Design the shaft that carries and drives one rear wheel of a 20 kg robotic mower. Distances run outward from the inner face of the inner bearing.

- Bearings 12 x 28 x 8: at 0 to 8 and 49 to 57.
- Lip seal for a 15 mm shaft: at 57.5 to 64.5. It is already fitted when the shaft is pushed in from outside.
- Output gear: -28.2 to -18.2, bore 12.1 with two flats 9.1 apart.
- A freely turning gear: -41.5 to -29, on a 6 mm plain bush at -40.3 to -30.3. The motor's pinion ends at -42 on the same line.
- Plastic wheel hub: 68 to 124, bore 12.1 with the same flats from 98 outward; inward of that the bore is round and widens to 12.6 at 68. A shim ring 12 x 18 x 0.5 lies on the hub's outer face, at 124 to 124.5. The wheel must come off from outside.
- Torque: 4.7 N m, peak 10. Wheel load: up to 200 N at 121.
- Wet grass and fertiliser at the outer end.
- 30,000 a year.

Bending at the outer bearing comes first: 200 N at 121 - 53 = 68 mm gives 13.6 N m, which is 80 MPa in a 12 mm round. Stainless 303 bears that, resists rust at the wheel and turns freely in bar machines.

The shaft is 170 mm long. A collar that rises to 15 mm is the seal's track, and its two ends are the shoulders for the outer bearing and the wheel. It starts with a cone from 14 to 15 mm, so the seal's lips climb it unhurt as the shaft goes in. Inward, the shaft steps down to a 6 mm spigot for the free gear, and ends 0.8 mm short of the pinion.

Two grooves, 11.5 mm in diameter, take standard circlips: one inside the inner bearing, one outside the wheel, where it can be reached. Torque passes through pairs of flats, 9 mm apart, milled at each end. The outer pair grips the plastic hub over 26 mm, to keep its pressure down.

CAD program (FreeCAD, mm):

```python
"""Axle, built along z from its inner end, which lies at -41.2 in the brief. The places below count from the mower's middle, where the inner bearing's inner face lies at 146."""

import FreeCAD as App
import Part
from FreeCAD import Vector

SECOND_Y = 104.5
OUTPUT_Y = 117.8
BEARING_Y = (146, 195)
HUB_Y = (214, 270)
FLAT_Y = 244
AXLE_END = 275


def box(x0, x1, y0, y1, z0, z1):
    return Part.makeBox(abs(x1 - x0), y1 - y0, z1 - z0, Vector(min(x0, x1), y0, z0))


AXLE_FLAT = 4.5
AXLE_START, GEAR_SEAT, GEAR_END = SECOND_Y + 0.3, OUTPUT_Y - 0.1, OUTPUT_Y + 10.2
AXLE_GROOVES = [(BEARING_Y[0] - 0.55, 1.1, 11.5), (HUB_Y[1] + 1.25, 1.1, 11.5)]  # for circlips DIN 471 12


def axle_profile():
    """Radius and place along the axle. It enters the fitted seal from the air side, so the lips climb the collar's cone."""
    inner, outer = [[(6, at - w / 2), (d / 2, at - w / 2), (d / 2, at + w / 2), (6, at + w / 2)] for at, w, d in AXLE_GROOVES]
    collar = BEARING_Y[1] + 8
    return [(0, AXLE_START), (2.5, AXLE_START), (3, AXLE_START + 0.5), (3, GEAR_SEAT), (5.5, GEAR_SEAT), (6, GEAR_SEAT + 0.5), *inner, (6, collar), (7, collar), (7.5, collar + 1.6), (7.5, HUB_Y[0]), (6, HUB_Y[0]), *outer, (6, AXLE_END - 0.8), (5.2, AXLE_END), (0, AXLE_END)]


points = [Vector(r, 0, y - AXLE_START) for r, y in axle_profile()]
profile = Part.Face(Part.makePolygon(points + points[:1]))
part = profile.revolve(Vector(0, 0, 0), Vector(0, 0, 1), 360)
part = part.cut([box(side * AXLE_FLAT, side * 9, -9, 9, y0 - AXLE_START, y1 - AXLE_START) for y0, y1 in ((GEAR_SEAT - 1, GEAR_END), (FLAT_Y - 1.5, AXLE_END + 1)) for side in (-1, 1)])

result = part.removeSplitter()
Part.show(result)
```
